This piece joins the legs, motor and battery case of a small walking toy used indoors. Datum: centre of its underside, x toward the tail, z up.

- Six legs of 4 mm sheet stand upright in it. They cross its side edges, y ±31.5, at x -19, 0 and 25, turned from square by 13° forward, 2° back and 26° back.
- Each leg's inner end is 8 mm high for the first 4 mm inward, then 4 mm high, along the underside, to 14 mm. All feet must stand level.
- A motor can of 24.4 mm diameter stands at x -24, from z -4.8 to 7.5.
- A 58 mm square case sits on top, centred. Its 2.2 mm tapping screws enter 5 mm deep at (0, ±10.5) and (23.5, ±13).
- Two 1.1 mm leads run along the top beside the case.
- The motor's shaft shakes it with 3.1 N at 40 Hz, 12 mm below the underside.
- 2,000 a year.

The leg ends need pockets of two depths, which a router cuts in plywood in one set-up from the underside. The blank is 63 x 63 x 8 mm: as thick as the leg ends are high, and wide enough to leave a 2.5 mm ledge beside the case for the leads.

Each leg gets a 4.2 mm slot, 4 mm deep. Its floor sets the foot's height and leaves 4 mm of wood above. A short slot goes right through for the full-height end, and its round end stops the leg's corners at 4 mm.

The motor seat is 24.7 mm, for a glued can. It breaks through the front edge, yet still wraps about 255° of the can. About 5 mm of wood remains between seat and nearest slot. A 0.5 mm lead-in round seat and slots guides the pieces in from below. Four 1.6 mm pilot holes take the tapping screws.

The model, in OpenSCAD:

```openscad
// Base.

$fn = 96;

BASE_W = 63;
BASE_T = 8;
PLAY = 0.3;  // on the diameter of the motor's glued seat
PILOT_D = 1.6;  // for the 2.2 mm tapping screws
BASE_LEAD_IN = 0.5;  // round the mortises and the motor's seat, on the underside
LEG_T = 4;
LEG_ROOTS = [[-19, -13], [0, 2], [25, 26]];  // x, splay
HAUNCH_L = 4;  // the root's full height; its end sets how far the leg stands out
TENON_L = 14;
TENON_H = 4;  // seats on the floor of its mortise, which sets the foot's height
MORTISE_W = LEG_T + 0.2;
BOARD_SCREWS = [[0, -10.5], [0, 10.5]];
REAR_SCREWS = [[23.5, -13], [23.5, 13]];
MOTOR_X = -24;
MOTOR_D = 24.4;
MOTOR_SEAT_D = MOTOR_D + PLAY;
eps = 0.01;

// the haunch's corners stop in the slot's round end
slot_l = HAUNCH_L - sqrt(pow(MORTISE_W, 2) - pow(LEG_T, 2)) / 2;
seat_r = MOTOR_SEAT_D / 2;

// from just below the underside up to z = top; l is from the middle to an end's centre
module slot(l, top, r1, r2) {
    hull()
        for (x = [-l, l])
            translate([x, 0, -eps])
                cylinder(h = top + eps, r1 = r1, r2 = r2);
}

module leg_cutout() {
    r = MORTISE_W / 2;
    slot(slot_l, BASE_T + eps, r, r);
    // mortise in the underside, and its lead-in
    slot(TENON_L, TENON_H, r, r);
    slot(TENON_L, BASE_LEAD_IN, r + BASE_LEAD_IN + eps, r);
}

module motor_seat() {
    translate([0, 0, -eps]) {
        cylinder(h = BASE_T + 2 * eps, r = seat_r);
        cylinder(h = BASE_LEAD_IN + eps, r1 = seat_r + BASE_LEAD_IN + eps, r2 = seat_r);
    }
}

difference() {
    translate([-BASE_W / 2, -BASE_W / 2, 0])
        cube([BASE_W, BASE_W, BASE_T]);

    translate([MOTOR_X, 0, 0])
        motor_seat();

    for (side = [-1, 1], root = LEG_ROOTS)
        translate([root[0], side * BASE_W / 2, 0])
            rotate([0, 0, side * (90 - root[1])])
                leg_cutout();

    for (p = concat(BOARD_SCREWS, REAR_SCREWS))
        translate([p[0], p[1], -eps])
            cylinder(h = BASE_T + 2 * eps, d = PILOT_D);
}
```
